A fume enclosure's overhead body (400 a year) forms the chamber's ceiling and holds a 38 N filter and a fan up to z=127 (mm from rear, middle and underside). Its floor meets, at (x,y), nine filter windows of 74.7×141.3, 8 apart, about (245,0), M4 posts and studs at (90/400,±150), (245,±246), (22,0/±120) and (28,-210/-150/-50), M4 screws at (220,-252), (270,252), (435,±150) and (50.4,-255/85), a Ø12 grommet at (489,-70) and 20×8 lamp holders at (435,±224); its rear takes, at (y,z), a 45×45 outlet at (-260,73) with studs at (-291.5,97) and (-228.5,49), a 27.5×47.5 inlet at (-110,70) with M3 screws at (-130/-90,70), a Ø13 fuse with two upright flats 12 apart at (-158,70) and a supply's M3 screws 74×62 about (70,65); its front takes M4 pod screws at (0/±280,13/110), a switch at (153.9,100.3) and (176.1,110.6) and plugs within 140×76 about (0,61.5). Lid screws enter at (272.5,±309) and, in separate ledges spot-welded inside the front and rear walls, at (16/489,±200), solvent vapour lies below, and the press brake can't fold four inward rims.

One folded pan can be ceiling, filter seat and machine box together, with no joint between them. It is 1.2 mm DC01 steel, laser cut with all its openings, bent, welded at the corners and powder coated against the vapour. At 400 a year that needs no special tool.

The pan is 505 mm deep, 650 mm wide and 130 mm high. The height follows from the stack inside: its top at 127 mm leaves 3 mm under a lid.

The floor repeats the filter's nine windows, 0.095 m² in all, so its 8 mm ribs lie under the filter's own ribs and block no more air.

Alone, the floor is too limp to seal the filter. A soft foam gasket 15 mm wide presses with about 0.3 N/mm, and the 125 mm strip between windows and rear wall, taken as a simple beam between posts 300 mm apart, would bow by 5 × 0.3 × 300⁴ / (384 × 210,000 × 18.5) = 8 mm. The rear wall helps, but a gasket squeezed by about 2 mm can't spare much of that. So two rails, separate parts like the lid's ledges, are spot-welded across the floor before it is coated, one before and one behind the filter. Their designer is asked for a 25 mm high, 30 mm wide angle of the same sheet, 540 mm long, with 12 mm holes for the posts. The feet cover x = 76 to 106 and 384 to 414, with the upright legs next to the filter, and there the floor has no openings but those of the posts. That cuts the bow to about 0.04 mm.

Only the two side walls have inward rims, 25 mm wide, because the brake can't fold all four. The front and rear walls end plain, and the welded ledges carry the lid there.

In 1.2 mm sheet an M4 thread of 0.7 mm pitch has under two turns. Where a screw needs a thread, the hole is therefore sized for a clinch nut, 5.4 mm for M4.

CAD program (build123d, mm):

```python
"""Housing. Its rear is x = 0, its middle y = 0, and its underside lies at z = 600."""

from build123d import *

SHEET = 1.21
BEND_R = 1.2
BEND = SHEET + BEND_R  # outside radius
RELIEF, SEAM = 0.6, 0.5  # at the folded corners, which are welded shut, but drawn open
M3_HOLE, M4_HOLE, STUD_HOLE, STANDOFF_HOLE = 3.4, 4.5, 4, 4.2
CLINCH_HOLE = {3: 4.2, 4: 5.4, 6: 8.7}
CEILING = 600
WALL_STUD_X, WALL_STUD_Y = 22, (-120, 0, 120)  # they pilot the housing onto the chamber's rear wall, a separate part below, hold it and earth that wall
HOUSING_L, HOUSING_W, HOUSING_H, HOUSING_RIM = 505, 650, 130, 25
TOP = CEILING + HOUSING_H
LID_T = 1.52
LID_SCREW_IN = 16
LID_SCREW_Y = 200
LID_KEY = 20  # the side screws stand off the middle, so the lid fits one way only
POD_H = 119
POD_Z = 602
POD_SCREW_Y, POD_SCREW_IN = (-280, 0, 280), 11
WINDOW_W, WINDOW_H = 140, 76  # for the board's plugs
OUTLET_Y, OUTLET_Z, OUTLET_W, OUTLET_STUD = -260, 673, 45, (31.5, 24)
INLET_Y, INLET_Z, INLET_CUT, INLET_LUG = -110, 670, (27.5, 47.5), 20
SUPPLY_Y = 70
SUPPLY_Z = 665
SUPPLY_HOLES = (74, 62)
EARTH_X, EARTH_Y = 28, (-150, -50, -210)  # for inlet, supply and outlet
FUSE_Y, FUSE_HOLE = -158, 13  # the outlet's own fuse
MAINS_Y = -85
MAINS_DEEP = 60
MAINS_FOOT = 20
MAINS_PITCH = 340
BUSH_HOLE = 12
SENSOR_BUSH_X = 489
SWITCH_Y = 165
SWITCH_HOLES = [(-11.1, 5.15), (11.1, -5.15)]
LEVER_ROOT, LEVER_TILT, LEVER_REACH, LID_PIN_L = (-11.5, 9.1), 1.2, 45, 16  # the lid's pin presses its lever to 1 mm short of the end
SENSOR_Y = -70
LAMP_X = 435
LAMP_L = 438
HOLDER_T, HOLDER_CUT = 10, (20, 8)
REFLECTOR_SCREW_Y = 150
FILTER_X = 245
FILTER_L = 280
FILTER_W = 480
WINDOW_RIB = 8
GRILLE_SCREWS = [(-25, -252), (25, 252)]
GASKET_W = 15
OPEN_L, OPEN_W = FILTER_L - 2 * (GASKET_W + 5), FILTER_W - 2 * (GASKET_W + 5)  # within the gaskets
POST_PITCH = (310, 300)  # these four stand through the filter rails, separate angles spot-welded on to keep the gasket's seat flat
END_POST_Y = 246
LOW = (Align.CENTER, Align.CENTER, Align.MIN)
SIDES = (-1, 1)


def grid(x_pitch, y_pitch):
    return [(i * x_pitch / 2, j * y_pitch / 2) for i in SIDES for j in SIDES]


LEVER = Pos(LEVER_ROOT) * Rot(0, 0, LEVER_TILT)
SWITCH_Z = TOP + LID_T - LID_PIN_L - (LEVER * Pos(LEVER_REACH + STUD_HOLE / 2, 0)).position.Y
LID_SCREWS = [*[(x, s * LID_SCREW_Y) for x in (LID_SCREW_IN, HOUSING_L - LID_SCREW_IN) for s in SIDES],
              *[(HOUSING_L / 2 + LID_KEY, s * (HOUSING_W / 2 - LID_SCREW_IN)) for s in SIDES]]
POD_SCREWS = [(y, z) for y in POD_SCREW_Y for z in (POD_SCREW_IN, POD_H - POD_SCREW_IN)]
POSTS = grid(*POST_PITCH) + [(0, s * END_POST_Y) for s in SIDES]  # about the filter's middle
INLET_SCREWS = [(INLET_Y + s * INLET_LUG, INLET_Z) for s in SIDES]
OUTLET_STUDS = [(OUTLET_Y - s * OUTLET_STUD[0], OUTLET_Z + s * OUTLET_STUD[1]) for s in SIDES]
SWITCH_SCREWS = [(SWITCH_Y - u, SWITCH_Z + v) for u, v in SWITCH_HOLES]
MAINS_X = BEND + MAINS_DEEP
MAINS_SCREWS = [(MAINS_X - MAINS_FOOT + 8, MAINS_Y + s * MAINS_PITCH / 2) for s in SIDES]
SUPPLY_SCREWS = [(SUPPLY_Y + y, SUPPLY_Z + z) for y, z in grid(*SUPPLY_HOLES)]
HOLDER_Y = (LAMP_L + HOLDER_T) / 2


def folded(points, radii=None, t=SHEET):
    """The section of a bent sheet, which lies to the left of the line through the points; radii are inside ones."""
    face = [Vector(p) for p in points]
    lefts = [Vector(a.Y - b.Y, b.X - a.X).normalized() for a, b in zip(face, face[1:])]
    back = [p + (a + b) * t / (1 + a.dot(b)) for p, a, b in zip(face, lefts[:1] + lefts, lefts + lefts[-1:])]
    with BuildSketch() as section:
        Polygon(*face, *back[::-1], align=None)
        for p, q, a, b, radius in zip(face[1:], back[1:], lefts, lefts[1:], radii or [round(t, 1)] * 4):
            outer, inner = (p, q) if a.cross(b).Z > 0 else (q, p)
            fillet(section.vertices().sort_by_distance(inner)[0], radius)
            fillet(section.vertices().sort_by_distance(outer)[0], radius + t)
    return section.sketch


def channel(width, height, lip=0, t=SHEET):
    right = [(width / 2, 0), (width / 2, height)] + [(width / 2 - lip, height)] * bool(lip)
    return folded([(-x, z) for x, z in reversed(right)] + right, t=t)


def pan(length, width, height, side_lip=0, t=SHEET):
    """A sheet with four walls folded up; the side walls close over the end walls."""
    bend = t + round(t, 1)
    foot = bend + RELIEF
    with BuildPart() as part:
        extrude(Plane.XZ * channel(length, height, t=t), width / 2 - bend, both=True)
        extrude(Plane.YZ * channel(width, height, side_lip, t), length / 2 - bend, both=True)
        with Locations((0, 0, foot)):
            with GridLocations(0, width - t, 1, 2):
                Box(length, t, height - foot * (2 if side_lip else 1), align=LOW)
            with GridLocations(length - t, 0, 2, 1):
                Box(t, width - 2 * (t + SEAM), height - foot, align=LOW)
    return part.part


def filter_windows():
    with BuildSketch() as windows:
        with GridLocations((OPEN_L + WINDOW_RIB) / 3, (OPEN_W + WINDOW_RIB) / 3, 3, 3):
            RectangleRounded((OPEN_L - 2 * WINDOW_RIB) / 3, (OPEN_W - 2 * WINDOW_RIB) / 3, 5)
    return windows.sketch


windows = filter_windows()
with BuildPart() as housing:
    with Locations((HOUSING_L / 2, 0, CEILING)):
        add(pan(HOUSING_L, HOUSING_W, HOUSING_H, HOUSING_RIM))
    with BuildSketch(Plane.XY.offset(CEILING)):  # the chamber's ceiling
        with Locations((FILTER_X, 0)):
            add(windows)
            with Locations(*POSTS):
                Circle(M4_HOLE / 2)
            with Locations(*GRILLE_SCREWS):
                Circle(CLINCH_HOLE[4] / 2)
        with Locations(*[(EARTH_X, y) for y in EARTH_Y], *[(WALL_STUD_X, y) for y in WALL_STUD_Y]):
            Circle(STUD_HOLE / 2)
        with Locations(*MAINS_SCREWS):
            Circle(2.5)
        with Locations((SENSOR_BUSH_X, SENSOR_Y)):
            Circle(BUSH_HOLE / 2)
        with Locations((LAMP_X, 0)):
            with GridLocations(0, 2 * HOLDER_Y, 1, 2):
                Rectangle(*HOLDER_CUT)
            with GridLocations(0, 2 * REFLECTOR_SCREW_Y, 1, 2):
                Circle(CLINCH_HOLE[4] / 2)
    extrude(amount=SHEET, mode=Mode.SUBTRACT)
    with BuildSketch(Plane.YZ):  # rear
        with Locations((FUSE_Y, INLET_Z)):
            Circle(FUSE_HOLE / 2)
            Rectangle(FUSE_HOLE - 1, FUSE_HOLE, mode=Mode.INTERSECT)
        with Locations((OUTLET_Y, OUTLET_Z)):
            Rectangle(OUTLET_W + 0.8, OUTLET_W + 0.8)
        with Locations((INLET_Y, INLET_Z)):
            RectangleRounded(*INLET_CUT, 1)
        with Locations(*INLET_SCREWS):
            Circle(CLINCH_HOLE[3] / 2)
        with Locations(*OUTLET_STUDS):
            Circle(STUD_HOLE / 2)
        with Locations(*SUPPLY_SCREWS):
            Circle(M3_HOLE / 2)
    extrude(amount=SHEET, mode=Mode.SUBTRACT)
    with BuildSketch(Plane.YZ.offset(HOUSING_L)):  # front, behind the pod
        with Locations((0, POD_Z + POD_H / 2)):
            RectangleRounded(WINDOW_W, WINDOW_H, 8)
        with Locations(*[(y, POD_Z + z) for y, z in POD_SCREWS]):
            Circle(2.5)
        with Locations(*SWITCH_SCREWS):
            Circle(STANDOFF_HOLE / 2)
    extrude(amount=-SHEET, mode=Mode.SUBTRACT)
    with Locations(*[(x, y, TOP) for x, y in LID_SCREWS[4:]]):
        Hole(CLINCH_HOLE[4] / 2, SHEET)

result = housing.part
```
